- Carries an alternator's rotor, fan and pulley at up to 10,000 rpm.
- Datum: rear face of the front ball bearing; rearward is positive, in mm.
- Ball bearing, 25 bore: −17 to 0. Spacer, 25.1 bore: −26 to −17.
- Fan, 22.25 bore with a 6 mm wide key: −42 to −26.
- Pulley, plain 7/8 in bore, 30 long: ahead of −42. Then a 2 mm washer and a 5/8-18 UNF nut, 13.9 high, pulling 33 kN.
- Rotor claw, 28.00 bore: 18 to 42. Rotor hub, 27.00 bore: 42 to 116.
- Needle bearing for a 20 mm journal: from 122, in a closed cup with its floor at 138.7.
- Loads: 900 N belt pull at the pulley's middle, and 12 Nm.
- The fitter holds the shaft from its nose with a 5/16 in hex key.
- 30,000 a year.

Parts go on from both ends, so the diameters step up to a 33 mm collar in the middle. The nut clamps the front parts against one side of it, and the claw stops at the other. The bearing journal ends 1 mm short of the spacer's front, so the fan presses on the spacer and not on a shaft step.

The claw's seat is knurled to 28.08 mm to carry the torque; the hub's is a plain 27.04 mm press fit. The tail ends 2.2 mm short of the cup's floor, which leaves room for heat growth.

Belt pull bends the keyway section to about 30 MPa. The nut puts 33 kN on 165 mm² of thread, or 200 MPa.

Needles run directly on the tail, so the steel is 16MnCr5 with that journal case-hardened and the seats ground; the thread stays soft. It is turned, milled for the key, and broached in the nose with a socket 8 mm across flats and 10 mm deep.

The model, in OpenSCAD:

```openscad
// Shaft, with Z along it toward the rear. The brief's datum, the rear face of the ball bearing, is at z = -60.

$fn = 96;

BALL_BORE = 25;
BALL_BACK = -60;
NEEDLE_BORE = 20;
NOSE = -154.5;
SHOULDER = -128.5;
JOURNAL_FRONT = -85;
TAIL = 76.5;
THREAD_D = 15.875;
PULLEY_D = 22.22;
JOURNAL_D = BALL_BORE + 0.01;
COLLAR_D = 33;
KNURL_D = 28.08;
HUB_SEAT_D = 27.04;
TAIL_D = NEEDLE_BORE - 0.01;
SOCKET = 8;  // a 5/16 in hex key holds the shaft against the nut
SOCKET_DEPTH = 10;
PILOT_D = 8.2;
PILOT_DEPTH = 12;
CENTRE_D = 10;
KEY_W = 6;
KEY_LENGTH = 14;
KEY_Z = -94;
KEY_FLOOR = 7.6;
DISC_FRONT = -42;
HUB_FRONT = -18;
HUB_BACK = 56;
eps = 0.01;

// Each step is [diameter, start, end, edge chamfer], with the chamfer at its start.
NOSE_STEPS = [
    [THREAD_D, NOSE, SHOULDER, 1.2],
    [PULLEY_D, SHOULDER, JOURNAL_FRONT, 0.5],
    [JOURNAL_D, JOURNAL_FRONT, BALL_BACK, 0.5],
];
TAIL_STEPS = [
    [TAIL_D, TAIL, HUB_BACK, 1],
    [HUB_SEAT_D, HUB_BACK, HUB_FRONT - 1, 1],
    [KNURL_D, HUB_FRONT - 1, DISC_FRONT, 0.4],
];

function stepped(steps) = [
    for (s = steps)
        let (r = s[0] / 2, start = s[1], end = s[2], edge = s[3])
            each [[r - edge, start], [r, start + sign(end - start) * edge], [r, end]]
];

function reversed(points) = [for (i = [len(points) - 1 : -1 : 0]) points[i]];

module shaft() {
    rotate_extrude()
        polygon(concat(
            [[0, NOSE]],
            stepped(NOSE_STEPS),
            [[COLLAR_D / 2, BALL_BACK], [COLLAR_D / 2, DISC_FRONT]],
            reversed(stepped(TAIL_STEPS)),
            [[0, TAIL]]
        ));
}

module keyway() {
    translate([0, KEY_FLOOR, KEY_Z])
        rotate([-90, 0, 0])
            linear_extrude(KEY_W)
                hull()
                    for (side = [-1, 1])
                        translate([0, side * (KEY_LENGTH - KEY_W) / 2])
                            circle(d = KEY_W);
}

module centre() {
    pilot = PILOT_D / 2;
    floor = NOSE + PILOT_DEPTH;
    rotate_extrude()
        polygon([
            [0, NOSE - eps],
            [CENTRE_D / 2, NOSE - eps],
            [CENTRE_D / 2, NOSE],
            [pilot, NOSE + (CENTRE_D / 2 - pilot) / tan(30)],
            [pilot, floor],
            [0, floor + pilot / tan(59)],
        ]);
}

module socket() {
    socket_corner = SOCKET / 2 / cos(30);
    translate([0, 0, NOSE - eps])
        cylinder(r = socket_corner, h = SOCKET_DEPTH + eps, $fn = 6);
}

difference() {
    shaft();
    keyway();
    centre();
    socket();
}
```
